Base plate of a small soccer robot; four a year. Datum: robot centre, y forward. Its top face is 8 mm above the floor, and 2 mm carpet joints must pass beneath.

- Three motor blocks, feet 64 × 10 mm, stand on it at bearings 30°, 150° and 270°, outer faces 72.5 mm out. Each has a rounded belly, 34.9 mm wide at the top face, that dips 4 mm below it, and a lip 21 mm wide that dips as far and reaches 5 mm beyond the outer face.
- Outside each block turns a wheel, 40 mm across and 25 wide, centred 91 mm out.
- A front upright, foot 64 × 10, has its front face at y = 44.5.
- M4 rods at (±25, −67.5) and (±25, 39.5), each headed by a thin nut underneath.
- M4 countersunk screws from below, 67.5 mm out and 25 either side of the 30° and 150° lines.
- Shell screws, M4, at radius 90, bearings 2°, 178°, −58° and −122°.
- A 74 mm ball enters the front by at most 30 mm.

Each screw and each rod pulls 150 N. The outline stays within 220 mm. Nothing may hang below the plate.

Four a year suits routed sheet. I take 4 mm acrylic: the blocks' bellies then end flush with the underside, and 4 mm stays free above the floor.

Every countersink and nut pocket opens downward, so the plate is drilled, sunk and routed in one set-up. The pockets are 2.2 mm deep and 7.4 across flats, which sinks a thin nut and stops it turning. A 9.2 mm countersink spreads 150 N to about 3.2 MPa, well under the 7 MPa at which acrylic crazes. A thin nut's chamfered face may be only 5.9 mm across, which leaves about 11 mm² round the hole and makes 13 MPa. That is over the 7, but crazing takes tension: the nut presses flat, and the 1.8 mm of plate above it is squeezed against the foot, not stretched. Squeezed, acrylic stands about 100 MPa.

The outline is 210 mm across. Wheel notches 45 mm wide run in to the blocks' outer faces, and a step 35 mm wide and 10.5 deep takes each belly. The ball recess is a 75 mm arc, 30 mm deep. It only gives the ball room: the ball is narrower at this height, so a stop higher up must limit it.

An 85 mm well in the middle saves about 23 g. I cut it off straight at y = 26, so that 8.5 mm of plate remains behind the front upright's foot.

The part in CadQuery (millimetres):

```python
"""Lower deck."""

from math import cos, dist, radians, sin, sqrt
import cadquery as cq

DECK_D = 210
DECK_T = 4
CORNER_R = 2
NOTCH_W = 45
STEP_W, STEP_DEPTH = 35, 10.5  # in each notch's floor, for the motor block's belly
RECESS_D, RECESS_DEPTH = 75, 30
WELL_D, WELL_FRONT = 85, 26
SPARE_R, SPARE_BEARINGS = 90, (2, -58, -122, 178)
M4_HOLE = 4.5
M4_SINK = 9.2
THIN_NUT_H = 2.2
NUT_POCKET_AF = 7.4
NUT_POCKET_R = 1.25
BLOCK_T = 10
SCREW_PITCH = 50
CLAMP_R = 72.5  # outer face of each motor block, and floor of its wheel notch
FRONT_Y = 44.5  # front face of the front upright
BEARINGS = {"rear": -90, "right": 30, "left": 150}


def polar(r, angle, about=(0, 0)):
    return about[0] + r * cos(radians(angle)), about[1] + r * sin(radians(angle))


def screw_pair(bearing, face):
    return [polar(s * SCREW_PITCH / 2, bearing + 90, polar(face - BLOCK_T / 2, bearing)) for s in (-1, 1)]


RODS = screw_pair(BEARINGS["rear"], CLAMP_R) + screw_pair(90, FRONT_Y)
CLAMP_SCREWS = screw_pair(BEARINGS["right"], CLAMP_R) + screw_pair(BEARINGS["left"], CLAMP_R)
LOWER_HOLES = CLAMP_SCREWS + [polar(SPARE_R, a) for a in SPARE_BEARINGS]


def wheel_notch():
    step = (
        cq.Workplane("XY")
        .box(2 * STEP_DEPTH, STEP_W, DECK_T, centered=(True, True, False))
        .edges("|Z")
        .fillet(CORNER_R)
    )
    return (
        cq.Workplane("XY")
        .box(DECK_D / 2, NOTCH_W, DECK_T, centered=(False, True, False))
        .edges("|Z")
        .fillet(CORNER_R)
        .union(step)
        .translate((CLAMP_R, 0, 0))
    )


def lower_deck_blank():
    disc = (
        cq.Sketch()
        .circle(DECK_D / 2)
        .push([(0, DECK_D / 2 - RECESS_DEPTH + RECESS_D / 2)])
        .circle(RECESS_D / 2, mode="s")
        .reset()
        .vertices(">Y")
        .fillet(CORNER_R / 2)
        .reset()
    )
    blank = cq.Workplane("XY").placeSketch(disc).extrude(DECK_T)
    notch = wheel_notch()
    for bearing in BEARINGS.values():
        blank = blank.cut(notch.rotate((0, 0, 0), (0, 0, 1), bearing))

    def notch_mouth(edge):
        c = edge.Center()
        on_rim = abs(dist((0, 0), (c.x, c.y)) - DECK_D / 2) < 0.01
        return on_rim and abs(c.y) > 0.01 and c.y < DECK_D / 2 - RECESS_DEPTH

    return blank.edges("|Z").filter(notch_mouth).fillet(CORNER_R / 2)


def lower_deck_well():
    half_front = sqrt((WELL_D / 2) ** 2 - WELL_FRONT**2)
    return (
        cq.Workplane("XY")
        .moveTo(-half_front, WELL_FRONT)
        .threePointArc((0, -WELL_D / 2), (half_front, WELL_FRONT))
        .close()
        .extrude(DECK_T)
        .edges("|Z")
        .fillet(CORNER_R)
    )


def nut_pocket():
    corner_r = NUT_POCKET_AF / 2 / cos(radians(30))
    return (
        cq.Workplane("XY")
        .polyline([polar(corner_r, 30 + 60 * i) for i in range(6)])
        .close()
        .extrude(THIN_NUT_H)
        .edges("|Z")
        .fillet(NUT_POCKET_R)
    )


deck = lower_deck_blank().cut(lower_deck_well())
pocket = nut_pocket()
for x, y in RODS:
    deck = deck.cut(pocket.translate((x, y, 0)))

result = (
    deck.copyWorkplane(cq.Workplane("XY", origin=(0, 0, DECK_T)))
    .pushPoints(RODS)
    .hole(M4_HOLE)
    # countersunk from below: the YX plane faces down, with its axes swapped
    .copyWorkplane(cq.Workplane("YX"))
    .pushPoints([(y, x) for x, y in LOWER_HOLES])
    .cskHole(M4_HOLE, M4_SINK, 90)
)
```
